A vertical robot axis hangs on a lead screw motor. This part joins the motor to the top edge of the axis's upright plate. Datum: screw axis on that edge's level; x toward the upright, y back, in mm.

- Upright: its edge is 6 thick, x 27 to 33, with M3 threads at x 30, y -62, -16 and +16.
- Motor above: NEMA 17, M3 on 31 square, pilot 22, screw pointing down.
- A 48 mm square circuit board above, centred at x 3, y -58; M3 on 38 square.
- A sensor lead passes down at x 20, y -27, in a bush for a 6 mm hole.
- Room inside the cover: x -22 to +33, y -85 to +26; cables run behind that.
- Screw force 60 N, 120 N at peak, up or down.
- Indoors; 150 a year.

The motor hangs 27 mm out from the upright's near face, so the plate works as a bracket. At 120 N the bending there is 3.2 N·m. If only the motor's 42 mm of width carries it, 6 mm of aluminium sees 3,240 / (42 x 36 / 6) = 13 MPa.

The screws work harder. The plate prys about its own end, 0.2 mm short of the far side of the 6 mm edge and 2.8 mm from their line: 120 x 32.8 / 2.8 = 1.4 kN, shared mainly by the two beside the motor.

A flat plate does it all: 53.8 x 103 mm, laser cut from 6061-T6, then drilled and tapped on the mill so that pilot and screw holes agree. The pilot bore has 0.3 mm of play, and the 3.4 mm screw holes let the motor settle on its nut. The plate ends 5 mm short of the cables behind it.

CAD program (build123d, mm):

```python
"""Z motor plate, drawn in the machine's coordinates: the brief's datum lies at x 427, y 238, z 542, and the axes run the same way. The head plate is the brief's upright."""

from collections import namedtuple
from build123d import *

BOARD_T = 1.6
BOARD_EDGE = 5
BOARD_PROP = 14
GAS_HOLE = 6
Rail = namedtuple("Rail", "width height waist pitch sink top gap block_w block_l steel_l holes deep")
RAIL_12 = Rail(12, 8, 10, 25, 4.5, 13, 3, 27, 45.4, 32.4, (20, 20), 3.5)
Nema = namedtuple("Nema", "side pitch thread deep corner")
NEMA_17 = Nema(42.3, 31, 3, 4.5, 4.5)
PILOT_D = 22
DRIVE_T = 8
SPINE_X = (473, 473 + DRIVE_T)
HEAD_X = (404, 461)
BACK_X, BACK_Y, BACK_Z = (454, SPINE_X[0] - RAIL_12.top), (166, 271), (266, 542)  # head plate
Z_SCREW = (427, 238)
MOTOR_PLATE_T = 6
MOTOR_PLATE_Y, SENSOR_WAY = (156, 259), (447, 211)  # the looms pass behind this plate, and the home sensor's lead through a bush in it
LoomBoard = namedtuple("LoomBoard", "seat way along size plugs")
LOOM_LIFT = 6
HEAD_BOARD = LoomBoard((430, 180, BACK_Z[1] + MOTOR_PLATE_T), "+Z", "+X", (48, 48),
                       {"Y loom 1": (-11, 0), "Y loom 2": (0, 0), "Z loom": (11, 0), "Z motor": (-6.5, 17.5), "Z home": (7, 17.5)})
WAYS = {"+X": (1, 0, 0), "-X": (-1, 0, 0), "+Y": (0, 1, 0), "-Y": (0, -1, 0), "+Z": (0, 0, 1), "-Z": (0, 0, -1)}
CLEARANCE = {2: 2.4, 2.5: 2.9, 3: 3.4, 4: 4.5, 5: 5.5}
Screws = namedtuple("Screws", "kind d length way at")


def grid(xs, ys, zs):
    """Every point with these coordinates; each is one value or several."""
    xs, ys, zs = [v if isinstance(v, (list, tuple)) else [v] for v in (xs, ys, zs)]
    return [(x, y, z) for x in xs for y in ys for z in zs]


def about(middle, pitch):
    return (middle - pitch / 2, middle + pitch / 2)


def board_holes(size):
    """One at each corner, and two more in a long board; a strip has one at each end."""
    columns = [*about(0, size[0] - 2 * BOARD_EDGE), *[BOARD_PROP] * (size[0] > 150)]
    return [(x, y) for x in columns for y in (about(0, size[1] - 2 * BOARD_EDGE) if size[1] > 4 * BOARD_EDGE else [0])]


def loom_screws(loom):
    seat = Plane(loom.seat, WAYS[loom.along], WAYS[loom.way])
    return Screws("Pan", 3, 12, loom.way, [tuple(seat.from_local_coords((u, v, LOOM_LIFT + BOARD_T))) for u, v in board_holes(loom.size)])


MOTOR_PLATE_SCREWS = Screws("Cap", 3, 12, "+Z", grid(sum(BACK_X) / 2, (BACK_Y[0] + 10, *about(Z_SCREW[1], 32)), BACK_Z[1] + MOTOR_PLATE_T))  # tightened with the slide at the top, so that the nut centres the screw
Z_MOTOR_SCREWS = Screws("Cap", 3, 10, "-Z", grid(about(Z_SCREW[0], NEMA_17.pitch), about(Z_SCREW[1], NEMA_17.pitch), BACK_Z[1]))
CUT = Mode.SUBTRACT
PLANES = {"X": Plane.YZ, "Y": Plane.XZ, "Z": Plane.XY}  # outlines are (y, z), (x, z) and (x, y)
UP = (Align.CENTER, Align.CENTER, Align.MIN)


def facing(point, way, x_dir=None):
    """A place whose z axis points that way."""
    x_dir = x_dir or ("+Y" if "X" in way else "+X")
    return Location(Plane(tuple(point), WAYS[x_dir], WAYS[way]))


def rods(points, way, d, length, mode=Mode.ADD):
    """Cylinders that start at the points and run that way."""
    with Locations(*[facing(p, way) for p in points]):
        Cylinder(d / 2, length, align=UP, mode=mode)


def push(axis, sketch, span, mode=Mode.ADD):
    """Extrudes a sketch along the axis from one end of the span to the other."""
    way = Vector(WAYS["+" + axis])
    extrude(Pos(way * min(span)) * (PLANES[axis] * sketch), amount=max(span) - min(span), dir=way, mode=mode)


def rounded(size, radius, centres=((0, 0),)):
    """Rounded rectangles, or slots where the radius is half their width."""
    with BuildSketch(mode=Mode.PRIVATE) as shape:
        with Locations(*centres):
            if 2 * radius >= min(size):
                SlotOverall(max(size), min(size), rotation=90 * (size[1] > size[0]))
            else:
                RectangleRounded(*size, radius)
    return shape.sketch


def panes(axis, centres, size, radius, span, mode=CUT):
    push(axis, rounded(size, radius, centres), span, mode)


def pane(axis, us, vs, radius, span, mode=CUT):
    panes(axis, [(sum(us) / 2, sum(vs) / 2)], (max(us) - min(us), max(vs) - min(vs)), radius, span, mode)


def opposite(way):
    return {"+": "-", "-": "+"}[way[0]] + way[1]


def clear(*patterns):
    for s in patterns:
        rods(s.at, opposite(s.way), CLEARANCE[round(s.d * 2) / 2], s.length, CUT)


def tap(*patterns, beyond=6):
    """Threads right through a sheet or plate."""
    for s in patterns:
        rods(s.at, opposite(s.way), s.d, s.length + beyond, CUT)


span = (BACK_Z[1], BACK_Z[1] + MOTOR_PLATE_T)
with BuildPart() as plate:
    pane("Z", (HEAD_X[0] + 2, BACK_X[1] - 0.2), MOTOR_PLATE_Y, 2, span, Mode.ADD)
    rods([(*SENSOR_WAY, span[0])], "+Z", GAS_HOLE, MOTOR_PLATE_T, CUT)
    rods([(*Z_SCREW, span[0])], "+Z", PILOT_D + 0.3, MOTOR_PLATE_T, CUT)
    clear(MOTOR_PLATE_SCREWS, Z_MOTOR_SCREWS)
    tap(loom_screws(HEAD_BOARD))

result = plate.part
```
